A walker's forearm rest stands on posts that slide in 25.4 mm steel legs with a 1.6 mm wall. On each leg a hand-turned M10 × 1.5 screw locks the post, and this part gives that screw its thread; eight are needed a year. It sits on the outside of the leg. Measured from the leg's axis, the back of the hand knob comes to 31 mm.

An M6 set screw, 15 mm below the M10 and parallel to it, also needs a thread here, since it keeps a liner in the leg. The screw is tightened with about 1 N m and takes up to 400 N downward from the post.

A 1.6 mm wall holds barely one turn of an M10 thread, so the thread needs a block of its own. I cut it from 20 mm square S235 bar, which welds readily to the leg.

A saddle of the leg's own radius is milled into the back. The sides reach 3.7 mm past the crest of the tube, so the block seats itself square and offers a long weld. The front face lies 29 mm from the leg's axis, 2 mm short of the knob. That leaves 29 − 12.7 = 16.3 mm of M10 thread, over one and a half diameters.

The block is 31 mm tall: 10 mm above the M10's axis and 21 below, so both threads share one piece. There are 7 mm of metal between the holes and 3 mm under the M6. Both are drilled and tapped after welding, so that heat cannot distort the threads or tilt them against the leg.

The model, in FreeCAD:

```python
"""Knob boss. y runs down the leg."""

import FreeCAD as App
import Part
from FreeCAD import Vector

LEG_D = 25.4
BOSS_W = 20
BOSS_LOW = 21
BOSS_END = 29
KNOB_M = 10
DOG_DROP = 15
DOG_M = 6

boss = Part.makeBox(BOSS_W, BOSS_W / 2 + BOSS_LOW, BOSS_W,
                    Vector(-BOSS_W / 2, -BOSS_W / 2, BOSS_END - BOSS_W))
leg = Part.makeCylinder(LEG_D / 2, 3 * BOSS_LOW,
                        Vector(0, -1.5 * BOSS_LOW, 0), Vector(0, 1, 0))
boss = boss.cut(leg)  # saddle on the leg
boss = boss.cut(Part.makeCylinder(KNOB_M / 2, 2 * BOSS_END))
boss = boss.cut(Part.makeCylinder(DOG_M / 2, 2 * BOSS_END, Vector(0, DOG_DROP, 0)))

result = boss
Part.show(result)
```
